- 30 a year, one for each pipe rotator.
- It closes the housing's rear opening, keeps hands and slag out of the gears, and lets the motor's heat out.
- Datum: the spindle's axis.
- The opening is 440 mm wide, from 330 mm below the axis to 200 mm above, with 70 mm corners. The wall round it has M6 threads at ±234 mm, at heights of -290, -70 and 150 mm.
- The wall's upper corners slope at 45°, from 160 mm out and 290 mm up to 320 mm out and 130 mm up. Nothing may stand out past them.
- A guard tube of 140 mm outside diameter and 5 mm wall is welded to the inside, on the axis. It leads to the hollow spindle and must stay open.
- The gear's face turns 100 mm behind the cover.

A flat laser-cut sheet does all of this. It is S235, for the tube's weld, and 3 mm thick.

It laps the opening by 28 mm all round, which makes it 496 x 586 mm and puts the screws 14 mm from its edge. Square corners would stick out past the housing's slopes. With a 70 mm radius the sheet stays about 10 mm inside them.

The hole on the axis is 130 mm, the tube's own bore, so nothing catches on an edge.

Warm air rises, so there are two rows of slots: fifteen centred 270 mm below the axis let air in, and fifteen centred 140 mm above let it out. Each is 80 x 6 mm, which gives about 7,000 mm² a row. A 6 mm slot stops a finger long before the gear, 100 mm behind.

The model, in build123d:

```python
"""Headstock cover."""

from functools import cache
from itertools import product as combinations
from build123d import *

RIGHT = (1, 0, 0)
FRONT = (0, -1, 0)
BACK = (0, 1, 0)


def both(half, about=0):
    return (about - half, about + half)


def row(first, pitch, count):
    return tuple(first + pitch * i for i in range(count))


def grid(*axes):
    """Every point that the given coordinates make; each is one number or several."""
    return list(combinations(*(a if isinstance(a, tuple) else (a,) for a in axes)))


def shifted(points, way, by):
    return [tuple(p + w * by for p, w in zip(point, way)) for point in points]


CLEAR = {3: 3.4, 4: 4.5, 5: 5.5, 6: 6.6, 8: 9, 10: 11, 12: 13.5, 16: 17.5, 22: 22.5}
COVER_T = 3
HEAD_L = 530
HEAD_WINDOW, HEAD_WINDOW_Z, HEAD_LAP, GUARD_TUBE = (440, 530), -65, 28, (140, 5, 67)
HEAD_VENT, HEAD_VENTS = (80, 6), grid(row(-140, 20, 15), (-270, 140))  # air comes in low and leaves high
HEAD_COVER_SCREWS = grid(both(234), HEAD_L, (-290, -70, 150))


def facing(point, way):
    """A place at the point whose z axis points the given way."""
    return Plane(point, x_dir=BACK if abs(way[0]) > 0.9 else Vector(RIGHT) - Vector(way) * way[0], z_dir=way).location


def across(y):
    """The sketch plane (x, z) at y; a negative amount extrudes toward +y."""
    return Plane.XZ.offset(-y)


def boss(points, way, d, length, mode=Mode.ADD):
    """Cylinders that stand on the points and rise the given way; a negative length sinks them."""
    with Locations(*(facing(p, way) for p in shifted(points, way, length / 2))):
        Cylinder(d / 2, abs(length), mode=mode)


def drill(points, way, d, depth):
    """Holes into a face that looks the given way."""
    boss(points, way, d, -depth, Mode.SUBTRACT)


def rectangle(u, v, radius=0, mode=Mode.ADD):
    """A rectangle between two pairs of limits in the open sketch."""
    with Locations((sum(u) / 2, sum(v) / 2)):
        size = abs(u[1] - u[0]), abs(v[1] - v[0])
        RectangleRounded(*size, radius, mode=mode) if radius else Rectangle(*size, mode=mode)


@cache
def make_headstock_cover():
    with BuildPart() as cover:
        with BuildSketch(across(HEAD_L)):
            rectangle(both(HEAD_WINDOW[0] / 2 + HEAD_LAP), both(HEAD_WINDOW[1] / 2 + HEAD_LAP, HEAD_WINDOW_Z), 70)
            Circle(GUARD_TUBE[0] / 2 - GUARD_TUBE[1], mode=Mode.SUBTRACT)
            with Locations(*HEAD_VENTS):
                SlotOverall(*HEAD_VENT, rotation=90, mode=Mode.SUBTRACT)
        extrude(amount=-COVER_T)
        drill(HEAD_COVER_SCREWS, FRONT, CLEAR[6], COVER_T)
    return cover.part


result = make_headstock_cover()
```
